- Supports a conveyor belt along the middle of a 90° bend, through a plastic slide strip 16 wide and 6 thick. Datum: curve centre, top of the cross members.
- Centre line at radius 1,224.5, running 95 straight past each end of the arc. After a gap of 10, a straight rail with its own strip follows at each end.
- Cross members lie under it at 18, 36, 54 and 72°, and 40 beyond each end of the arc. Each has a slot for M6 hammer nuts in its top.
- The belt runs 24 above the datum. Nothing metal may touch it until the strip has lost 3 mm.
- The strip grows lengthwise and must stay free to slide. One countersunk M4 screw holds it, 75 before the arc; it is nylon, and wears down with the strip.
- Load up to 0.45 N/mm if heavy trays keep to this line.
- Indoors and dry. Yearly need: 200.

A long constant section on a curve suits extrusion and rolling, here in anodised 6063-T6.

The rail is a hollow bar 20 wide with a channel on top, 16.5 wide and 3 deep. The channel's floor is 18 above the cross members, so a 6 mm strip brings the belt to 24. The rims end at 21, which leaves the 3 mm of wear asked for. The 0.5 mm of side play lets the strip slide as it grows.

Six M6 screws go in through 11 mm holes in the top wall and clamp the 4 mm floor. The joint is metal on metal, so it does not slacken as plastic under a screw head would. The heads end up inside the hollow, under the strip. The top wall is also 4 mm, enough thread for the strip's M4 screw.

The longest span is 425 mm, at each end of the arc. With I = 8,470 mm⁴ for the hollow bar, 0.45 N/mm bends it about 0.3 mm.

The model, in FreeCAD:

```python
"""Middle curve rail."""

import math

import FreeCAD as App
import Part
from FreeCAD import Vector

BELT_W = 455
BELT_INNER_R = 997
MID_R = BELT_INNER_R + BELT_W / 2
JOINT_AT = 100
CLEAR = {4: 4.5, 5: 5.5, 6: 6.6, 8: 9}
EDGE_BREAK = 0.5
BED_Z = 44
BEAM = 40
LEG_BEAM_AT = 40
BEAM_ANGLES = (18, 36, 54, 72)
SLIDE_W = 16
SLIDE_T = 6
SLIDE_PLAY = 0.5
SLIDE_KEEPER = 20
RAIL_W = 20
RAIL_H = BED_Z - SLIDE_T - BEAM / 2
RAIL_WALL, RAIL_FLOOR, RAIL_RIM = 2.5, 4, 3
RAIL_BORE = 11
RAIL_GAP = 10  # a strip grows 0.2 a metre and degree; the gap at its free end takes 20 degrees
RAIL_LEG = JOINT_AT - RAIL_GAP / 2


def rounded_rectangle(width, bottom, top, r):
    """A face in the YZ plane, centred on y = 0, with rounded corners."""
    y = width / 2 - r
    centres = [(y, top - r), (-y, top - r), (-y, bottom + r), (y, bottom + r)]
    arcs = []
    for i, (cy, cz) in enumerate(centres):
        angles = [math.radians(90 * i + a) for a in (0, 45, 90)]
        arcs.append([Vector(0, cy + r * math.cos(a), cz + r * math.sin(a)) for a in angles])
    edges = []
    for i, points in enumerate(arcs):
        edges.append(Part.Arc(*points).toShape())
        edges.append(Part.LineSegment(points[2], arcs[(i + 1) % 4][0]).toShape())
    return Part.Face(Part.Wire(edges))


def rail_section():
    """A hollow bar with a shallow channel on top, in which the slide strip lies and grows."""
    section = rounded_rectangle(RAIL_W, 0, RAIL_H + RAIL_RIM, EDGE_BREAK)
    hollow = rounded_rectangle(RAIL_W - 2 * RAIL_WALL, RAIL_FLOOR, RAIL_H - RAIL_FLOOR, 1)
    y = (SLIDE_W + SLIDE_PLAY) / 2
    top = RAIL_H + RAIL_RIM
    channel = Part.Face(Part.makePolygon([
        Vector(0, -y, RAIL_H), Vector(0, y, RAIL_H), Vector(0, y, top), Vector(0, -y, top), Vector(0, -y, RAIL_H),
    ]))
    return section.cut(hollow).cut(channel).Faces[0]


def on_arc(radius, angle=0, along=0):
    """A place on a quarter circle whose middle lies on -y, so many degrees from its infeed end; y points to the centre."""
    turn = App.Rotation(Vector(0, 0, 1), 45 - angle)
    return App.Placement(turn.multVec(Vector(along, -radius, 0)), turn)


def round_the_curve(section, radius, leg):
    """The section led through the quarter circle, with a straight leg at each end."""
    start, end = on_arc(radius), on_arc(radius, 90)
    first = section.transformed(start.toMatrix())
    last = section.transformed(end.toMatrix())
    curve = first.revolve(Vector(0, 0, 0), Vector(0, 0, -1), 90)
    infeed = first.extrude(start.Rotation.multVec(Vector(leg, 0, 0)))
    outfeed = last.extrude(end.Rotation.multVec(Vector(-leg, 0, 0)))
    return curve.multiFuse([infeed, outfeed]).removeSplitter()


def drilled_rail(bar, screws, keepers):
    """Its screws pass the top wall and bear on the floor; the top wall is tapped M4 for the slide strip."""
    half_way = Vector(0, 0, RAIL_H / 2)
    holes = []
    for place in screws:
        holes.append(Part.makeCylinder(CLEAR[6] / 2, RAIL_H, place.Base))
        holes.append(Part.makeCylinder(RAIL_BORE / 2, RAIL_H / 2, place.Base + half_way))
    for place in keepers:
        holes.append(Part.makeCylinder(4 / 2, RAIL_H / 2, place.Base + half_way))
    return bar.cut(holes).removeSplitter()


def curve_rail_screws(radius):
    """Where a curved rail crosses the cross members."""
    return [on_arc(radius, 0, LEG_BEAM_AT), *(on_arc(radius, angle) for angle in BEAM_ANGLES), on_arc(radius, 90, -LEG_BEAM_AT)]


def curve_rail_keeper(radius):
    return on_arc(radius, 0, RAIL_LEG - SLIDE_KEEPER)


radius = MID_R

result = drilled_rail(round_the_curve(rail_section(), radius, RAIL_LEG), curve_rail_screws(radius), [curve_rail_keeper(radius)])
Part.show(result)
```
